This plate is the floor of a 5-inch quadcopter's electronics bay and the upper half of the clamp on its four arms. Measure from the flight stack's centre, x to the nose. Press nuts with 2.4 mm shanks sit on a 20 mm square (M2, 3.0 mm seats) and a 30.5 mm square (M3, 4.2 mm seats). M3 screws pass at (±26.2, ±10.5), (68, ±16.5) and (−71, ±7.4). Video units screw down around x = −48.5, on 20 mm (M2) and 25.5 mm (M1.6) squares. A 20 mm wide camera tilts about x = 76. The arms leave below at 49.5 degrees to x, and 127 mm propellers turn about (±81, ±95). A 100 N landing at one motor pries up at the hub's edge with roughly 800 N. Low mass matters, and 300 are needed a year.

The plate is large and mostly lightly loaded, so density counts, but the hard landing decides. The hub's edge stands 5 mm beyond the nuts' flanges, so 800 N bends it with 4000 N·mm; even spread over 27 mm of width that makes 140 MPa. Phenolic laminate, the lightest sheet, breaks at 100 to 135 MPa. The plate is therefore of carbon-fibre epoxy, which bears about 400 MPa with its fibres laid in four directions; with fibres only along and across x it would be much weaker along the arms. It weighs 19 g, some 2 g more than in phenolic, against 33 g in aluminium. At 2.5 mm it just takes the nuts' 2.4 mm shanks. The nuts go in from above, so screws from below draw their flanges onto the plate.

The outline is 51 mm wide over the arm roots, where the prying load enters, and narrows to 25 mm behind them. The nose is forked back to x = 63, which lets the camera tilt between two prongs. Seven pairs of swept slots, placed between the holes, take out weight.

It is routed from sheet, with all holes drilled before the outline frees it. Tight inside corners have a 1.1 mm radius for a 2 mm cutter, and sharp points are blunted. Carbon fibre wears cutters fast, so they are of diamond-coated carbide, and the dust is drawn off, as it harms the lungs and conducts. The plate conducts too: boards and bare leads must stay clear of it, and the aluminium arms need sound anodising where they touch it, or they corrode in the wet. The hub's edge under the 800 N landing load is the place to test, as laminate cracks where metal would bend.

CAD program (FreeCAD, mm):

```python
"""Main plate."""

import math
import FreeCAD as App
import Part
from FreeCAD import Vector

PLATE_T = 2.5  # carbon-fibre epoxy, fibres in four directions: phenolic would break at the hub's edge
NOSE_POST = (68, 16.5)
FRONT_POST = (26.2, 10.5)
REAR_POST = (-FRONT_POST[0], FRONT_POST[1])
TAIL_POST = (-71, 7.4)
STACK_SMALL, STACK_LARGE = 20, 30.5  # flight stack standards 20 x 20 (M2) and 30.5 x 30.5 (M3)
VIDEO_X = -48.5
VIDEO_SMALL, VIDEO_LARGE = 20, 25.5  # video unit standards 20 x 20 (M2) and 25.5 x 25.5 (M1.6)
M3 = 3
M3_CLEAR = 3.2
M16_CLEAR = 2
M2 = 2
M2_CLEAR = 2.2
INNER_R = 1.1  # inside corners of arms and plates, for a 2 mm cutter
BLEND_R, BLEND_ANGLE = 9, 30  # hollow bends of an edge that turn by less than this angle
POINT_R = 0.3
HUB_SIDE = [(5, 22.6), (12.5, 25.6)]
HUB_SHOULDER = (28.2, 18)
TAIL_TIP = (-80, 7.4)
TAIL = [(-75.5, 0), (-73.2, 3), TAIL_TIP, (-66.3, 15.2), (-56.5, 15.2)]
FLANK = [(38.5, 15.3), (49, 15.3), (61, 20.8), (65, 21.3)]
MAIN_PRONG = [(74, 20.8), (90.6, 15.6)]
FORK = [(65, 10.3), (63.3, 6), (63.3, 2.8), (66.5, 0)]  # the camera tilts in it
MAIN_WAIST = [(-47, 12.4), (-41, 13.5)]
CHEVRON_W = 6.6
CHEVRON_Y = 2.2
CHEVRON_SWEEP = 40
MAIN_CHEVRONS = [(-47, 10), (-37, 6.8), (-27, 6.8), (-7, 5.6), (3, 11), (41, 10), (51, 10)]
NUT_HOLE = {M3: 4.2, M2: 3}


def flipped(points):
    """The same points on the right side."""
    return [(x, -y) for x, y in points]


def backward(points):
    """The same points behind the centre, in the opposite order."""
    return [(-x, y) for x, y in reversed(points)]


def whole(half):
    """A left half outline, drawn toward +X, closed by its mirror image; counter-clockwise."""
    return flipped(half) + [(x, y) for x, y in reversed(half) if y]


def pairs(*places):
    return [(x, side * y) for x, y in places for side in (1, -1)]


def square(pitch, x=0):
    return pairs((x + pitch / 2, pitch / 2), (x - pitch / 2, pitch / 2))


def corners(points):
    """Each corner of an outline, with the unit vectors that lead into it and out of it."""
    v = [Vector(x, y, 0) for x, y in points]
    return [(b, (b - a).normalize(), (c - b).normalize()) for a, b, c in zip(v[-1:] + v, v, v[1:] + v[:1])]


def routed(points, opening=False, blunt=POINT_R):
    """A counter-clockwise outline as a cutter leaves it: round where the sheet has an inside corner, and blunt at its points."""
    bends = []
    for p, come, go in corners(points):
        angle = come.getAngle(go)
        turn = math.degrees(angle)
        r = 0
        if (come.cross(go).z > 0) == opening:
            r = BLEND_R if turn < BLEND_ANGLE else INNER_R
        elif round(turn) > 90:
            r = blunt
        if r:
            reach = r * math.tan(angle / 2)
            middle = p + (go - come).normalize() * (r / math.cos(angle / 2) - r)
            bends.append((p - come * reach, middle, p + go * reach))
        else:
            bends.append((p, None, p))

    edges = []
    for (start, middle, end), following in zip(bends, bends[1:] + bends[:1]):
        if middle is not None:
            edges.append(Part.Arc(start, middle, end).toShape())
        edges.append(Part.LineSegment(end, following[0]).toShape())
    return Part.Face(Part.Wire(edges))


def chevrons(slots):
    pattern = []
    for x, reach in slots:
        back = (reach - CHEVRON_Y) * math.tan(math.radians(CHEVRON_SWEEP))
        outline = routed([(x, CHEVRON_Y), (x + CHEVRON_W, CHEVRON_Y), (x + CHEVRON_W - back, reach), (x - back, reach)], opening=True)
        slot = outline.extrude(Vector(0, 0, PLATE_T))
        pattern += [slot, slot.mirror(Vector(0, 0, 0), Vector(0, 1, 0))]
    return pattern


def holes(places, diameter):
    return [Part.makeCylinder(diameter / 2, PLATE_T + 2, Vector(x, y, -1)) for x, y in places]


END_POSTS = pairs(NOSE_POST, TAIL_POST)
HUB_POSTS = pairs(FRONT_POST, REAR_POST)

hub = HUB_SIDE + [HUB_SHOULDER]
outline = routed(whole(TAIL + MAIN_WAIST + backward(hub) + hub + FLANK + MAIN_PRONG + FORK))
plate = outline.extrude(Vector(0, 0, PLATE_T))
plate = plate.cut(chevrons(MAIN_CHEVRONS))
plate = plate.cut(holes(square(STACK_SMALL), NUT_HOLE[M2]))
plate = plate.cut(holes(square(STACK_LARGE), NUT_HOLE[M3]))
plate = plate.cut(holes(END_POSTS + HUB_POSTS, M3_CLEAR))
# for a video unit that is screwed down
plate = plate.cut(holes(square(VIDEO_SMALL, VIDEO_X), M2_CLEAR))
plate = plate.cut(holes(square(VIDEO_LARGE, VIDEO_X), M16_CLEAR))

result = plate
Part.show(result)
```
